- Job: lead air at up to 5 kPa from a robot's pump into its removable water tank. It must connect and seal each time the tank is slid in.
- Datum: the middle of a fixed wall, 2.2 mm thick, with x toward the tank. An open-topped notch in it, 5.8 mm wide with a round floor, holds the part.
- Before the wall: a soft air tube, 4 mm outside.
- At x 9.1 to 11.3: a second wall with a notch 7.2 mm wide.
- Tank: from x 12.9, a bore of 9.3 mm with a 45 degree mouth 0.8 mm deep. A valve's flange closes its end at x 17.2. The tank may stop up to 1 mm further away.
- Damp, with some dust; thousands of insertions.
- 150,000 a year.

The tank's position varies by 1 mm, so a face seal would need force to follow it. A bead that slides in the tank's bore seals anywhere along it.

Silicone stays soft and takes little set from being left plugged in. The part is pressed round a pin in a two-part mould.

- The bead is 9.9 mm across in the 9.3 mm bore, a squeeze of 0.3 mm all round. It sits at x 15.5, still in the straight bore when the tank stands 1 mm out.
- The nose ends 0.3 mm before the valve's flange and does not push on it.
- A neck of 6 mm diameter and 2.2 mm length drops into the wall's notch between two 9 mm flanges, which take the push and pull of the tank.
- The body is 7 mm thick, so the second notch steadies it.
- The 3.7 mm bore stretches over the 4 mm tube; at 5 kPa that grip is enough.

The part in build123d (millimetres):

```python
"""Air coupling. A silicone socket for the 4 mm air tube, held by its neck in a wall. Its bead seals in the bore before the tank's air valve, wherever in its 1 mm of play the tank stops.
It is drawn upright: z points to the tank, and z = 0 lies at the brief's x 2.3."""

from build123d import *

COUPLING_X = 109.6  # middle of the wall that holds the air coupling; this and VALVE_X count from the robot's origin
VALVE_FLANGE = (9, 1.2)
VALVE_X = 128
AIR_SOCKET = 9.3


def poly(*corners, r=0):
    """A polygon; a corner (x, y, radius) is rounded, and r rounds the others."""
    with BuildSketch() as sketch:
        points = [c[:2] for c in corners]
        area = sum(a[0] * b[1] - a[1] * b[0] for a, b in zip(points, points[1:] + points[:1]))
        Polygon(*(points if area > 0 else points[::-1]), align=None)
        for x, y, *own in corners:
            if radius := (own[0] if own else r):
                fillet(sketch.vertices().sort_by_distance((x, y, 0))[0], radius)
    return sketch.sketch


def turned(*profile, at=(0, 0)):
    """The profile (r, z) revolved about an upright axis."""
    with BuildPart() as part:
        revolve(Plane.XZ * poly(*profile), Axis.Z)
    return part.part.moved(Pos(*at))


COUPLING_AT = COUPLING_X + 2.3  # the face of the flange on the tank's side, the part's z = 0
COUPLING_BORE, COUPLING_NOSE = 3.7, VALVE_X - VALVE_FLANGE[1] - 0.3 - COUPLING_AT

nose, bore = COUPLING_NOSE, COUPLING_BORE / 2
with BuildPart() as coupling:
    add(turned((bore, -11), (3, -11), (3.1, -5.2), (4.5, -5.2), (4.5, -3.4), (3, -3.4), (3, -1.2), (4.5, -1.2), (4.5, 0), (3.5, 0), (3.5, nose - 3), (AIR_SOCKET / 2 + 0.55, nose - 1.4, 0.5), (3.6, nose), (bore, nose)))

result = coupling.part
```
